The rear half of the wall round a slanting chain case on a field vehicle's front wheel; the case keeps mud out and stiffens the wheel's carrier. From the floor under the axle, with y back and z up, the hub is at z = 350. Round it lie a chain of 80 mm outer radius and a welded pad of 88 mm radius. The small sprocket is at y = -309, z = 791, and its chain has 52 mm radius. The wall stands on a 4.76 mm plate and reaches 56.2 mm from it to the case's open side, where a thin cover lies inside its edge. It meets the front half at y = 0, z = 255, and a hood's underside near y = -246, z = 897. At the tyre, whose middle is 127 mm from the plate, 3.3 kN acts upward and 1.4 kN sideways. Twenty are made a year.

The pad round the hub, not the chain, sets how close the wall can run. The long slanting side passes 90.6 mm from the hub's centre at its inner face, which clears the pad by 2.6 mm and the chain by 11. The sole's inner face is 4 mm below the pad.

The wall is one strip of 3.04 mm S355, 56.2 mm wide, laser-cut and bent twice: about 72 degrees at the heel and 52 where the slant begins, with 6 mm outer radii. One strip leaves no seam on the side that meets the wheel's spray from behind, and its only joint with the front half is in the middle of the sole.

It also works as a web. At z = 700 the side force gives 1.4 kN x 0.7 m = 0.98 kN m, and the weight adds 3.3 kN x 0.136 m = 0.45. Plate and two such walls make a channel with a modulus of some 6,600 mm³, so the free edge sees about 220 MPa. The screwed cover isn't counted.

The model, in CadQuery:

```python
"""Case back."""

import cadquery as cq

T3 = 3.04
T5 = 4.76
CASE_IN, PLATE_OUT = -188, -127  # the chain case lies between these, 22 clear of the tyre
PLATE_IN = PLATE_OUT - T5
CARRIER_TOP = 900
CASE_LOW = 255
CASE_BACK = -248
BENDS = [(100, CASE_LOW), (125, 330)]


def beside(path, gap):
    """The corners of a line that runs gap to the left of path."""
    ways = [(cq.Vector(*q) - cq.Vector(*p)).normalized() for p, q in zip(path, path[1:])]
    found = []
    for p, a, b in zip(path, [ways[0], *ways], [*ways, ways[-1]]):
        shift = cq.Vector(-a.y - b.y, a.x + b.x) * (gap / (1 + a.dot(b)))
        found.append((p[0] + shift.x, p[1] + shift.y))
    return found


# the case's wall, from the middle of its sole up to the hood
corner = cq.Vector(CASE_BACK, CARRIER_TOP)
top = corner + (cq.Vector(*BENDS[-1]) - corner).normalized() * 3.7
outside = [(0, CASE_LOW), *BENDS, (top.x, top.y)]
inside = beside(outside, T3)

result = (
    cq.Workplane("YZ", origin=(CASE_IN, 0, 0))
    .polyline([*outside, *inside[::-1]])
    .close()
    .extrude(PLATE_IN - CASE_IN)
)

for bends, radius in ((outside[1:3], 2 * T3), (inside[1:3], T3)):
    for y, z in bends:
        middle = ((CASE_IN + PLATE_IN) / 2, y, z)
        result = result.edges("|X").edges(cq.selectors.NearestToPointSelector(middle)).fillet(radius)
```
